- Anchors the moving end of a circuit breaker's opening spring to a swinging arm.
- The arm is 16 mm thick and has a through thread M10. Its face on the spring's side is the datum.
- The spring pulls square to the pin, with its axis 20 mm from that face. It is 35 mm across, of 4.5 mm wire, and ends in an open hook, 11.5 mm wide inside.
- Pull: 350 N with the breaker open, 650 N closed.
- The arm swings 40° within 15 to 40 ms, and the hook turns on the pin. It must neither slip off nor shake the pin loose in 10,000 operations.
- It works inside a closed, dry tank.
- Quantity: 600 a year.

The hook pulls 20 mm out from the arm, so bending decides this pin. I turn it from 16 mm hexagon bar in C45 and zinc-plate it.

A hexagon 3 mm thick is left standing as a shoulder. It takes the spanner and seats on the arm. Behind it, the M10 thread runs through the arm and 7 mm beyond, enough for a thin lock nut against the jolts.

The hook turns on a plain 10 mm length, where bending beside the hexagon is 650 × 17 / 98 = 113 MPa. The weakest place is the 7.7 mm thread relief under the hexagon. If the seated shoulder took no share, the relief's inner end would see 650 × 23 / 44.8 = 334 MPa, only just below C45's yield of about 340, so the shoulder must be tightened firmly.

A 14.5 mm head, 2.25 mm beyond the wire, keeps the hook on.

The part in CadQuery (millimetres):

```python
"""Spring pin."""

import math

import cadquery as cq

FLATS = {4: 7, 5: 8, 6: 10, 8: 13, 10: 16, 12: 18, 20: 30}
THIN_NUT_H = {10: 5, 20: 10}
PIN_D = 10
ARM_T = 16
OPENING_SPRING = (35, 4.5, 145)
OPENING_OUT = 20

wire = OPENING_SPRING[1]
start = -ARM_T - THIN_NUT_H[10] - 2
shoulder = OPENING_OUT + wire
end = shoulder + 3
r = PIN_D / 2
head_r = (PIN_D + wire) / 2
edge = 1

# M10 through the arm
pin = (
    cq.Workplane("XZ")
    .polyline([
        (0, start),
        (r - edge, start),
        (r, start + edge),
        (r, shoulder),
        (head_r, shoulder),
        (head_r, end - edge),
        (head_r - edge, end),
        (0, end),
    ])
    .close()
    .revolve(360, (0, 0), (0, 1))
)

# DIN 76 relief
relief = cq.Workplane("XY", origin=(0, 0, -3)).circle(7.7).circle(7.7 / 2).extrude(3)
pin = pin.cut(relief)

hexagon = cq.Workplane("XY").polygon(6, FLATS[10] / math.cos(math.pi / 6)).extrude(3)
result = pin.union(hexagon)
```
